When a prosthetic index finger bends at its knuckle, two side links make its middle joint follow. Design that link.

Datum: the anchor pin in the knuckle housing; x toward the crank pin of the end segment.
- Turns freely on the 2.5 mm anchor pin.
- Holds the 2 mm end of the crank pin firmly, at x=34.04.
- Sideways room: 1.1 mm, between finger plate and housing.
- With the finger shut, the 3 mm knuckle pin passes close by, its centre at x=3.8, y=−2.6.
- A bag handle pulls 57.5 N on the end segment, 10 mm from the middle joint. The crank's lever is 2.75 mm at its smallest, so each of the two links pulls up to 105 N.
- Greased, no seals; 240 a year.

The link works in tension in a gap of 1.1 mm, so it is a 1 mm plate of spring steel, laser-cut, with both eyes reamed in one jig to keep their distance.

A straight bar 2.3 mm wide would rub on the knuckle pin when the finger shuts: its edge would lie at y=−1.15, and the pin reaches up to −1.1. The bar therefore bows 0.5 mm away at that end, which gives a little under half a millimetre of air. It bows 0.3 mm the other way near the crank.

The bow costs some bending. At 105 N the pull alone is 105 / 2.3 = 46 MPa, and the 0.5 mm offset adds about 60. Hard 301 has ample reserve.

The anchor eye is reamed to 2.55 mm to run, with a 2.3 mm outer radius. The crank eye is 2.0 mm for a press fit, with a 1.95 mm radius.

The model, in CadQuery:

```python
"""Index link."""

import math
import cadquery as cq

RUNNING = 0.05
CRANK_PIN = (2.5, 2)
ANCHOR_D = 2.5
ANCHOR_R, ANCHOR_ANGLE, CRANK_R = 4.6, 47, 4.3
LINK_T = 1
LINK_W = 2.3
LINK_EYES = (2.3, 1.95)
FINGERS = {
    "Index": {"bone": 34, "flex": 11, "crank": 69, "bow": (0.5, 0.3)},
    "Middle": {"bone": 34, "flex": 9.5, "crank": 86, "bow": (-0.5, 0.4)},
    "Ring": {"bone": 30, "flex": 20, "crank": 95, "bow": (0, 0.4)},
    "Little": {"bone": 24, "flex": 29, "crank": 99, "bow": (0.5, 0.3)},
}


def polar(radius, degrees):
    return radius * math.cos(math.radians(degrees)), radius * math.sin(math.radians(degrees))


ANCHOR = polar(ANCHOR_R, 180 + ANCHOR_ANGLE)


def link_ends(f):
    """The centres of the link's two pins, measured from the knuckle pin."""
    joint = cq.Vector(*polar(f["bone"], 180 - f["flex"]))
    crank = cq.Vector(*polar(CRANK_R, 180 - f["flex"] - f["crank"]))
    return cq.Vector(*ANCHOR), joint + crank


LINK_HOLES = (ANCHOR_D + RUNNING, CRANK_PIN[1])


def link_length(name):
    start, end = link_ends(FINGERS[name])
    return (end - start).Length


name = "Index"

length, (near, far) = link_length(name), FINGERS[name]["bow"]
line = [(0, 0), (4, near), (length - 4, -far), (length, 0)]
part = (
    cq.Workplane("XY")
    .polyline([(x, y - LINK_W / 2) for x, y in line] + [(x, y + LINK_W / 2) for x, y in line[::-1]])
    .close()
    .extrude(LINK_T)
)
for x, eye, hole in zip((0, length), LINK_EYES, LINK_HOLES):
    end = cq.Workplane("XY", origin=(x, 0, 0))
    part = part.union(end.circle(eye).extrude(LINK_T)).cut(end.circle(hole / 2).extrude(LINK_T))

result = part
```
